In a drone's outrunner motor this rotating piece joins the magnet ring to the shaft and carries the propeller. Measure heights from the top edge of the magnet ring, which is 93 mm inside and 97 mm outside: its magnets, 88 mm inside, end at -3 mm, the windings reach +0.5 mm within 83 mm diameter, a shim on the upper bearing ends at +10 mm, and the propeller clamp sits at +21 mm, held by four M4 screws at (±8, ±10.5) mm, with two 13 mm bosses that hang down to +14.2 mm at 35 mm from the axis. The 12 mm steel shaft is 12.05 mm at the bell's seat, with a lead-in over the lowest 0.5 mm, and has a 16 mm head that lies at +21 mm. It turns at 3,719 rpm with 160 N of lift, 7.2 N m of peak torque and 11 N m of rocking, and must let cooling air out; 1,800 a year, outdoors.

At 3,719 rpm the magnet ring, the shaft bore and the propeller's seat must share one axis. The bell is turned from 6061-T6, with lip, hollow and bore cut in one chucking.

A lip of 92.95 mm enters the ring by 2.5 mm and centres it for bonding. Inside, a 90 mm hollow clears the windings. The top is a disc 3 mm thick that ends at +13 mm, so the clamp's bosses pass 1.2 mm above it.

In the middle a 40 mm hub rises to the clamp at +21 mm. This gives the M4 threads a depth of 11 mm. The shaft's seat grips over 10 mm, as the bore's chamfer and the shaft's lead-in take 0.5 mm each. Rocking loads that seat with up to 6 x 11,000 / (12 x 10²) = 55 MPa. The shaft is therefore pressed in with up to 0.05 mm, so that the seat does not work loose. Lift goes into the shaft through its head.

Six 18 mm vents on a 33 mm radius let the air out and leave webs of 15 mm. Balancing putty goes in the hollow.

The part in FreeCAD (millimetres):

```python
"""Motor bell. The magnet ring's top edge, from which the brief measures heights, lies at z = 55."""

import math
import FreeCAD as App
import Part
from FreeCAD import Vector

SLIP = 0.05  # play of a reamed or bored slip fit
VENTS = 6
SHAFT_D = 12
RING_BORE = 93
RING_Z = (25, 55)
BELL_D, BELL_BORE, BELL_LIP, BELL_FLOOR, BELL_TOP, BELL_EDGE = 100, 90, 2.5, 65, 68, 3
BELL_HUB, BELL_VENT_R, BELL_VENT_D, BELL_GROOVE = (40, 76), 33, 18, (97, 60, 63)
CLAMP_SCREWS = [(x, y) for x in (-8, 8) for y in (-10.5, 10.5)]
UP = Vector(0, 0, 1)


def polar(r, angle):
    return r * math.cos(math.radians(angle)), r * math.sin(math.radians(angle))


def drill(part, points, way, d, depth):
    """Round holes in the part being built."""
    return part.cut([Part.makeCylinder(d / 2, depth, Vector(*p), way) for p in points])


def half_section(points):
    """Radius and height of a round piece, to revolve."""
    corners = [Vector(r, 0, z) for r, z in points]
    return Part.Face(Part.makePolygon(corners + corners[:1]))


def bell_outline():
    """Radius and height of the bell's outside, from the lip up."""
    lip, r, hub = (RING_BORE - SLIP) / 2, BELL_D / 2, BELL_HUB[0] / 2
    groove, low, high = BELL_GROOVE[0] / 2, BELL_GROOVE[1], BELL_GROOVE[2]
    return [(lip - 0.4, RING_Z[1] - BELL_LIP), (lip, RING_Z[1] - BELL_LIP + 0.4), (lip, RING_Z[1]), (r, RING_Z[1]),
            (r, low), (groove, low), (groove, high), (r, high),
            (r, BELL_TOP - BELL_EDGE), (r - BELL_EDGE, BELL_TOP),
            (hub + 2, BELL_TOP), (hub, BELL_TOP + 2), (hub, BELL_HUB[1] - 0.5), (hub - 0.5, BELL_HUB[1])]


# Balanced with its magnet ring and shaft, by putty in the hollow
r = SHAFT_D / 2
profile = half_section(bell_outline() + [(r + 0.5, BELL_HUB[1]), (r, BELL_HUB[1] - 0.5), (r, BELL_FLOOR), (BELL_BORE / 2, BELL_FLOOR), (BELL_BORE / 2, RING_Z[1] - BELL_LIP)])
part = profile.revolve(Vector(0, 0, 0), UP, 360)
part = drill(part, [(x, y, BELL_FLOOR) for x, y in CLAMP_SCREWS], UP, 4, BELL_HUB[1] - BELL_FLOOR)
part = drill(part, [(*polar(BELL_VENT_R, 360 / VENTS * k), BELL_FLOOR) for k in range(VENTS)], UP, BELL_VENT_D, BELL_TOP - BELL_FLOOR)

result = part
Part.show(result)
```
